The handle of an outdoor switch sits at waist height, and the shaft it turns is well above it. This part carries the quarter turn up from one to the other.

- Lower end: gripped by a two-piece clamp, 52 mm high, bored Ø42. Take the clamp's underside as zero height.
- Upper end: a turned yoke, Ø40 outside, rests on the part with its shoulder at height 510. It is joined permanently, and its spigot, 12 mm long, will be turned to suit. A Ø10 hole runs down through the yoke and drains its socket into the part.
- Torque: 43 N·m, either way.
- Twist under that torque: below 0.2°, so that both ends of the stroke are reached.
- Rain must not collect inside.
- The switch line needs 600 a year.

Torque alone calls for a tube, and the clamp sets its outside at Ø42. That leaves the wall. At 3 mm, 43 N·m gives a shear stress of about 6 MPa and a twist of 0.11° over the 510 mm, inside the 0.2° allowed. The wall also gives the yoke's shoulder a seat to be welded on, with a 36 mm bore for its spigot.

The part is only sawn from S235 tube to 510 mm, square at both ends. It needs no holes: the clamp holds it by friction, so the angle between handle and shaft can be set on site before the bolts are tightened. The lower end stays open and lets rain out. The pipe is galvanised inside and out after the yoke is welded on; the yoke's Ø10 hole vents that end in the bath.

The model, in build123d:

```python
"""Drive pipe."""

from build123d import *

STUB_PIN_Z = 1485
PIPE_D = 42
PIPE_WALL = 3
MAIN_DECK_Z = 830
COUPLING_Z = 114
YOKE_SPAN = (-31, 17)
YOKE_Z = STUB_PIN_Z - MAIN_DECK_Z
DRIVE_PIPE_L = YOKE_Z + YOKE_SPAN[0] - COUPLING_Z
ON_FLOOR = (Align.CENTER, Align.CENTER, Align.MIN)


def ends_of(builder, axis=Axis.Z):
    """The edges of the two end faces."""
    groups = builder.edges().group_by(axis)
    return groups[0] + groups[-1]


d = PIPE_D
bore = PIPE_D - 2 * PIPE_WALL
length = DRIVE_PIPE_L
edge = 0

with BuildPart() as p:
    Cylinder(d / 2, length, align=ON_FLOOR)
    if bore:
        Hole(bore / 2)
    if edge:
        chamfer(ends_of(p), edge)

result = p.part
```
